At the rear of a robot's turning column, one plate carries the electronics box and the start of the tool's hoses. Positions run from the centre of the column's 90 × 120 mm pad, x forward and y left. The pad has M8 threads at (±28, ±42) and an M6 earth thread at (0, −52). The box, 206 × 148 mm, is centred at (0, 54) and screwed down from inside by four M5 at x = ±70, y = 0 and 108. Two pockets in its underside, 15 mm wide and 9 mm deep, clear the heads of the pad's screws at (±28, 42). A hose clamp sits at (−160, −120) with two M8 screws 150 mm apart along y. A socket bracket takes M8 screws at (72, −126) and (72, −190); its highest sockets are at x = 98, 132 mm above the plate. Hoses and plugs pull with up to 150 N. It gets wet. 100 a year.

All the fixings lie in one plane, so a flat plate does the job: S235, laser-cut, tapped and painted. It measures 288 × 340 mm overall.

The screws come from above, and much of the plate overhangs the pad, so the threads are cut in the plate itself and there are no nuts to hold from below. That sets the thickness: 8 mm gives the M8 screws one full diameter of thread.

Strength follows easily. The socket bracket sits on a limb 102 mm wide beside an open slot 46 mm wide. The highest sockets are 158 mm from the limb's root and 136 mm above the middle of its thickness, so a pull of 150 N there bends it with at most 31 Nm. That gives about 29 MPa, and S235 yields at 235.

The sloped rear corner leaves out metal that carries nothing. Plain holes of 9 mm take the pad's screws, and one of 6.6 mm the earth screw.

The model, in CadQuery:

```python
"""Tail plate."""

import cadquery as cq

CLEARANCE = {3: 3.4, 4: 4.5, 5: 5.5, 6: 6.6, 8: 9, 10: 11, 12: 13.5, 16: 17.5, 20: 22, 24: 26}
CLAMP_SPAN = 150
BRACKET_T = 8
BOX_Y = 54


def corners(x, y):
    return [(x, y), (-x, y), (-x, -y), (x, -y)]


TAIL_SCREWS, TAIL_EARTH = corners(28, 42), [(0, -52)]
INTERFACE_SPOT, INTERFACE_SCREWS = (98, -158), [(-26, y) for y in (32, -32)]
TAIL_CLAMP = (-160, -120)
BOX_SCREWS = corners(70, 54)

OUTLINE = [
    (104, -30), (104, 130), (-106, 130), (-184, -30), (-184, -210),
    (104, -210), (104, -108), (-60, -108), (-60, -62), (48, -62),
]
NOTCH_X = -60  # closed end of the notch

clamp_screws = [(TAIL_CLAMP[0], TAIL_CLAMP[1] + side * CLAMP_SPAN / 2) for side in (1, -1)]
box_screws = [(u, v + BOX_Y) for u, v in BOX_SCREWS]
interface_screws = [(INTERFACE_SPOT[0] + u, INTERFACE_SPOT[1] + v) for u, v in INTERFACE_SCREWS]

# plate, with its outer corners and then the end of the notch rounded
plate = cq.Workplane("XY").polyline(OUTLINE).close().extrude(BRACKET_T)
plate = plate.edges("|Z").filter(lambda e: abs(e.Center().x - NOTCH_X) > 1).fillet(8)
plate = plate.edges("|Z").filter(lambda e: abs(e.Center().x - NOTCH_X) < 1).fillet(20)

result = (
    plate.faces(">Z").workplane(origin=(0, 0, BRACKET_T))
    # tail screws and earth
    .pushPoints(TAIL_SCREWS).hole(CLEARANCE[8])
    .pushPoints(TAIL_EARTH).hole(CLEARANCE[6])
    # tapped holes: clamp, box and interface screws
    .pushPoints(clamp_screws).hole(8)
    .pushPoints(box_screws).hole(5)
    .pushPoints(interface_screws).hole(8)
)
```
